- End housing of a UV photometer: holds the reference photodiode and a shutter, keeps daylight out, and pulls off by hand.
- Datum: where the 8 mm beam enters the mating face; x along the beam, y rear, z up.
- Lamp housing: y -44 to 86, top z 25. Its 4 mm pins stand out 6 mm at y -39 and 81, z 15.
- Its latch arms lie along front and rear faces. Their barbs, 8 wide and 0.8 high, drop in 20 mm from the mating face at z 0.
- Snap-in connector at y 50, z 0: cut-out 18 x 9 in a 1.5 mm wall, flange room 23 x 14 x 2.5.
- Shutter: 12 mm, upright at x 14, top z 21, with a 6 mm stem and a 12.6 mm spring washer under its knob.
- Diode sleeve: 10.4 mm, x 20.5 to 27.5. Wires run from there to the connector.
- Floor plate: top at z -23.5, M3 screws at x 22.5, y -40 and 82.
- 120 a year.

Pins, beam and shutter must line up in one piece, and light must find no seam. I mill the block from solid aluminium, which also screens the diode's small current once it is grounded. Nothing else grounds it for sure: it is painted, the latches are plastic and the pins sit loose. So the 4 mm wall opposite the connector has a 3.4 mm hole at y 50, z 0, countersunk from outside to 6.7 mm. An M3 x 8 flat-head screw and a nut hold a solder tag inside, on a toothed washer, and the wall there is masked from the paint, 8 mm round. The screw's head fills the countersink and keeps light out. A wire from the tag goes to a free way of the connector, and I ask the lamp housing's designer for one more wire, from that way to ground. A casting would need a tool and still most of this machining.

The block is 45 x 130 x 48.5 mm. One L-shaped pocket from below makes room for the wires: narrow beside the diode, wide behind the connector. Walls and roof are 4 mm. The ends are 8 mm, because the M3 floor screws go up into them.

A 10.5 mm bore along the beam takes the sleeve. A 12.2 mm bore from below takes the shutter, and its stem passes a 6.1 mm hole in the roof. The washer sits in a recess 13 mm wide and 0.5 deep.

Pin holes are 4.1 mm, so the block slides off by hand. The catches are 1.3 mm deep for the 0.8 mm barbs.

The model, in build123d:

```python
"""Reference block. The brief's datum lies at x 67, y 0, z 25 here; the axes point the same way."""

from build123d import *

UP = (0, 0, 1)
DOWN = (0, 0, -1)
LEFT = (-1, 0, 0)
RIGHT = (1, 0, 0)
FRONT = (0, -1, 0)
BACK = (0, 1, 0)
SIDES = (-1, 1)
CUT = Mode.SUBTRACT
SHEET = 1.5
PITCH = {3: 0.5, 4: 0.7, 5: 0.8, 6: 1, 8: 1.25}
CLEAR = {3: 3.4, 4: 4.5, 5: 5.5, 6: 6.6, 8: 9}
FLAT_HEAD = {3: 6.72, 4: 8.96, 6: 13.44}  # ISO 10642
CONTROL_SHAFT = 6


def at(x, y, z, way=UP):
    """A place whose z axis points the given way; on an upright face its y axis points up."""
    across = (-way[1], way[0], 0) if way[0] or way[1] else (1, 0, 0)
    return Plane((x, y, z), x_dir=across, z_dir=way).location


WINDOW_Z = 39
OPTIC_RISE, OPTIC_H, OPTIC_Y = 14, 50, (-44, 86)
LAMP_X = (0, 67)
REFERENCE_X = (67, 112)
BEAM_Z = WINDOW_Z - OPTIC_RISE
DIODE_SEAT = 10.5
OPTIC_ROOF, OPTIC_WALL, OPTIC_END, OPTIC_R = 4, 4, 8, 6.5
OPTIC_ROOM = (SHEET, OPTIC_H - OPTIC_ROOF)
OPTIC_PINS, OPTIC_PIN_Z = (-39, 81), 40
SEAM_Y = 50
SEAM_CUT = (18, 9)
SEAM_SEAT = (23, 14, OPTIC_WALL - SHEET)
CLIP_SCREWS = (5, 13)
CATCH = 20
CATCH_W = 8
CATCH_L = 6
BARB = 0.8
SHUTTER_X = 81
SHUTTER_D = 12
WAVE_GAP = 0.3
WAVE_H = 0.8
WAVE_SEAT = 13


def block(x, y, z, mode=Mode.ADD):
    """A box between three pairs of coordinates."""
    with Locations((sum(x) / 2, sum(y) / 2, sum(z) / 2)):
        Box(abs(x[1] - x[0]), abs(y[1] - y[0]), abs(z[1] - z[0]), mode=mode)


def turned(*outline, mode=Mode.ADD):
    """Revolves an outline of (diameter, z) about Z; a third number chamfers that corner."""
    corners = [Vector(p[0] / 2, 0, p[1]) for p in outline]
    points = []
    for k, (corner, p) in enumerate(zip(corners, outline)):
        beside = (corners[k - 1], corners[(k + 1) % len(corners)])
        points += [corner + (other - corner).normalized() * p[2] for other in beside] if len(p) > 2 else [corner]
    revolve(Face(Wire.make_polygon(points)), Axis.Z, mode=mode)


def sink(places, *outline):
    """Cuts a turned outline, which runs down from z = 0, at each place."""
    with BuildPart() as tool:
        turned((0, 0), *outline)
    with Locations(*places):
        add(tool.part, mode=CUT)


def bored(places, d, depth):
    sink(places, (d, 0), (d, -depth), (0, -depth))


def drilled(places, d, depth):
    sink(places, (d, 0), (d, -depth), (0, -depth - 0.3 * d))


def tapped(places, m, depth):
    """A blind thread; the tap drill runs three pitches deeper."""
    core, end = m - PITCH[m], depth + 3 * PITCH[m]
    sink(places, (m, 0), (m, -depth), (core, -depth), (core, -end), (0, -end - 0.3 * core))


def countersunk(places, m, depth):
    """A clearance hole whose flat head lies flush with the face."""
    cone = (FLAT_HEAD[m] - CLEAR[m]) / 2
    sink(places, (FLAT_HEAD[m], 0), (CLEAR[m], -cone), (CLEAR[m], -depth), (0, -depth))


def floor_screws(x):
    return [(sum(x) / 2, y) for y in (OPTIC_Y[0] + OPTIC_END / 2, OPTIC_Y[1] - OPTIC_END / 2)]


def latch_places():
    """On the seams of the front and the rear face: z points out, x away from the lamp block."""
    return [at(x, y, BEAM_Z, way) * Rot(0, 0, 90 + 90 * s * way[1]) for y, way in zip(OPTIC_Y, (FRONT, BACK)) for x, s in zip(LAMP_X, SIDES)]


def seam_place(x, way):
    """The floor of a connector's seat in the mating face at x."""
    return at(x, SEAM_Y, BEAM_Z, way) * Pos(0, 0, -SEAM_SEAT[2])


def optical_block(x, mating, pin_hole=4.1):
    """The solid block with its floor screws' threads, the latches' catches, and pin holes and a connector's seat in each mating face. The latches' screws, and the catches beyond x = 0, belong to the neighbouring housings and cut only air here."""
    block(x, OPTIC_Y, (SHEET, OPTIC_H))
    tapped([at(*p, SHEET, DOWN) for p in floor_screws(x)], 3, 6)
    for face, way in mating:
        drilled([at(face, y, OPTIC_PIN_Z, way) for y in OPTIC_PINS], pin_hole, 7)
        for size, deep in ((SEAM_SEAT[:2], SEAM_SEAT[2]), (SEAM_CUT, -OPTIC_WALL)):
            with BuildSketch(Plane(seam_place(face, way))) as seat:
                RectangleRounded(*size, 2.1)
            extrude(seat.sketch, amount=deep, mode=CUT)
    for place in latch_places():
        with BuildSketch(Plane(place * Pos(CATCH + CATCH_L / 2, 0))) as catch:
            RectangleRounded(CATCH_L, CATCH_W + 5, 2)
        extrude(catch.sketch, amount=-BARB - 0.5, mode=CUT)
        tapped([place * Pos(-back, 0) for back in CLIP_SCREWS], 3, 7.5)


def sensor_pocket(narrow, wide):
    front, rear = OPTIC_Y[0] + OPTIC_END, OPTIC_Y[1] - OPTIC_END
    with BuildSketch(Plane.XY.offset(SHEET)) as plan:
        Polygon((narrow[0], front), (narrow[1], front), (narrow[1], 20), (wide, 20), (wide, rear), (narrow[0], rear), align=None)
        fillet(plan.vertices(), OPTIC_R)
    extrude(plan.sketch, amount=OPTIC_ROOM[1] - SHEET, dir=UP, mode=CUT)


def stem_bore(x):
    bored([Pos(x, 0, OPTIC_H)], WAVE_SEAT, WAVE_H - WAVE_GAP)
    bored([Pos(x, 0, OPTIC_H)], CONTROL_SHAFT + 0.1, OPTIC_ROOF)


with BuildPart() as reference:
    optical_block(REFERENCE_X, [(REFERENCE_X[0], LEFT)])
    sensor_pocket((REFERENCE_X[1] - OPTIC_WALL, 94), REFERENCE_X[0] + OPTIC_WALL)
    bored([at(SHUTTER_X, 0, SHEET, DOWN)], SHUTTER_D + 0.2, OPTIC_ROOM[1] - SHEET)
    stem_bore(SHUTTER_X)
    bored([at(REFERENCE_X[0], 0, BEAM_Z, LEFT)], DIODE_SEAT, 30)
    countersunk([at(REFERENCE_X[1], SEAM_Y, BEAM_Z, RIGHT)], 3, OPTIC_WALL)  # for the ground tag; masked from the paint inside

result = reference.part
```
